Dust must be kept from the rack and guide blocks inside a gripper's sliding jaw legs. A cover is needed for each end of both legs, 4,000 a year in all.

Coordinates on the leg's end: x from the head's middle plane, y up from the jaw's face.
- The end spans x 0.2 to 10.2 and y 6.28 to 22.6. It is set back 1 mm above a ledge at y 6.28.
- An M1.6 thread is at (4.2, 11.2).
- A fixed rail runs through the end. It occupies x from 8.1 outward and is 5 mm high, centred at y 12.3. The leg slides 6 mm along it, so nothing may touch it.
- The second leg passes on the other side of the middle plane, from x −0.2. A disc lies above y 22.9, and the fixed cheek that carries the rail stands from x 10.5 outward.
- The cover carries no load beyond its own weight.

A flat cover without load is a laser job: 1 mm DC01 sheet, blackened. The thickness fills the leg's 1 mm set-back, so only the screw's head stands out.

The outline stays 0.25 mm inside the leg at both sides and at the top. Scatter from the laser then cannot push an edge toward the other leg, the cheek or the disc. The lower edge has no such inset, since it rests on the ledge. With that support one M1.6 screw is enough to stop the plate turning.

A notch open to the outer side passes the rail. It is 6.1 mm high and starts at x 7.55, which leaves 0.55 mm on all three sides of the rail. The screw hole is 2 mm, wide enough for the plate to settle on its ledge before the screw is tightened.

The part in build123d (millimetres):

```python
"""End plate. Flat, on z = 0: x is the distance from the head's middle plane, y the level over the jaw face."""

from build123d import *

PLAY = 0.04
RAIL_Z = 12.3
BLOCK_W = 12
LEG_IN = 0.2
LEG_OUT = 10.2
LEG_TOP = 22.6
SLOT_W = BLOCK_W + PLAY  # the leg's slot for the guide blocks; its lower wall is level with the ledge
END_T, END_LEDGE_Z, END_SCREW_Y, END_SCREW_Z = 1, RAIL_Z - SLOT_W / 2, 4.2, 11.2
END_INSET, END_HOLE = 0.25, 2  # room for the laser's scatter
RAIL_WAY, RAIL_WAY_Y = 5.6, 7.8
CUT = Mode.SUBTRACT

with BuildPart() as part:
    with BuildSketch():
        with Locations((LEG_IN + END_INSET, END_LEDGE_Z)):
            Rectangle(LEG_OUT - LEG_IN - 2 * END_INSET, LEG_TOP - END_LEDGE_Z - END_INSET, align=Align.MIN)
        with Locations((RAIL_WAY_Y - END_INSET, RAIL_Z)):
            Rectangle(LEG_OUT, RAIL_WAY + 2 * END_INSET, align=(Align.MIN, Align.CENTER), mode=CUT)
        with Locations((END_SCREW_Y, END_SCREW_Z)):
            Circle(END_HOLE / 2, mode=CUT)
    extrude(amount=END_T)

result = part.part
```
